The main lifting lever of a forging manipulator pivots on one pin at each side of the machine. Measure along the pin from the middle of the joint.

Two fixed lugs, 152.4 mm wide, are centred 245.4 mm either way. Each holds a greased bronze bush, 330.3 mm in bore and 150 mm long. A hose brings the grease for both to the middle of the pin's outer end. The lever's two cheeks lie outside them, 101.6 mm thick, with inner faces 685.8 mm apart and 330.3 mm bores. The outer cheek has three M20 threads on a 395 mm circle.

At full payload the joint carries 3,200 kN. It swings 46 degrees all day in heat and scale. The pin must turn with the lever, stay in place, and come out from the outer side. Order quantity is 6 a year.

The pin spans both cheeks, so it is 685.8 + 2 x 101.6 = 889 mm long under the head. Each bush loads it with 1,600 kN, 148 mm from the nearest cheek's middle. On 330 mm diameter that bends it with 67 MPa, and the bush bears 32 MPa.

The bronze slides on the pin, so I turn it from 42CrMo4, induction harden it and grind it. A 6 mm relief under the head lets the grinding wheel run out, and a centre hole in the tip holds the pin for that.

The head is 450 mm across and 38 thick. Three holes for M20 screws, on the 395 mm circle, fix it to the outer cheek, so the pin can neither turn in the lever nor creep out. A 3 mm chamfer on the tip finds the bores at assembly.

On a solid pin the hose would end at steel, and both bushes would run dry. So before hardening I gun drill a 10 mm bore from the middle of the head, 735 mm deep and tapped G 1/4 for the hose, and from that an 8 mm cross hole to each bush, 199 and 690 mm under the head. The mouths of the cross holes are drawn sharp; I round them by hand, so that they neither crack in hardening nor scrape the bronze.

At full payload the lever presses the pin forward and up in its bushes, so the cross holes open to the rear, in line with one screw hole. That screw hole is stamped, and is set to the rear with the lever down. As the lever rises the cross holes turn downward, and stay on the side without load. Beside them the 67 MPa of bending peaks at about three times as much, 200 MPa, still low for 42CrMo4.

The part in CadQuery (millimetres):

```python
"""Pivot pin."""

from math import radians, tan
import cadquery as cq

T102 = 101.6
RELIEF = 6
CENTRE_DEPTH = 8
M20_CLEAR = 22
BIG, MID, SMALL = 330, 280, 200
HEAD_D = {BIG: 450, MID: 400, SMALL: 310}
HEAD_T, HEAD_SCREWS, HEAD_LAND = 38, 3, 55
GAP = 685.8
LUG_X = 245.4  # from the joint's middle to the middle of each bushed lug
GREASE_D, GREASE_DEPTH, CROSS_D = 10, 735, 8
G14, G14_DEPTH = 13.157, 15  # the grease hose's thread, G 1/4


def head_circle(d):
    return HEAD_D[d] - HEAD_LAND


def profile(*points):
    """Half a section (radius, z), to be revolved about Z."""
    return cq.Workplane("XZ").polyline(points).close()


def centre_hole(z):
    return (0, z + CENTRE_DEPTH), (CENTRE_DEPTH * tan(radians(30)), z)


def plain_pin(d, length):
    """Its head stands on z = 0."""
    r, head = d / 2, HEAD_D[d] / 2
    return profile(*centre_hole(-length), (r - 3, -length), (r, 3 - length), (r, -RELIEF), (r - 1, -RELIEF), (r - 1, 0), (head, 0), (head, HEAD_T - 3), (head - 3, HEAD_T), (0, HEAD_T))


d = BIG
length = GAP + 2 * T102

part = (
    plain_pin(d, length)
    .revolve(360, (0, 0, 0), (0, 1, 0))
    .faces(">Z").workplane(origin=(0, 0, HEAD_T))
    .polarArray(head_circle(d) / 2, 0, 360, HEAD_SCREWS)
    .hole(M20_CLEAR, HEAD_T)
    .faces(">Z").workplane(origin=(0, 0, HEAD_T))
    .cboreHole(GREASE_D, G14, G14_DEPTH, GREASE_DEPTH)
)

# A cross hole to each bush, in line with the first screw hole, which is stamped and set to the rear
cross_holes = (
    cq.Workplane("YZ")
    .pushPoints([(0, way * LUG_X - length / 2) for way in (1, -1)])
    .circle(CROSS_D / 2)
    .extrude(d)
)

result = part.cut(cross_holes)
```
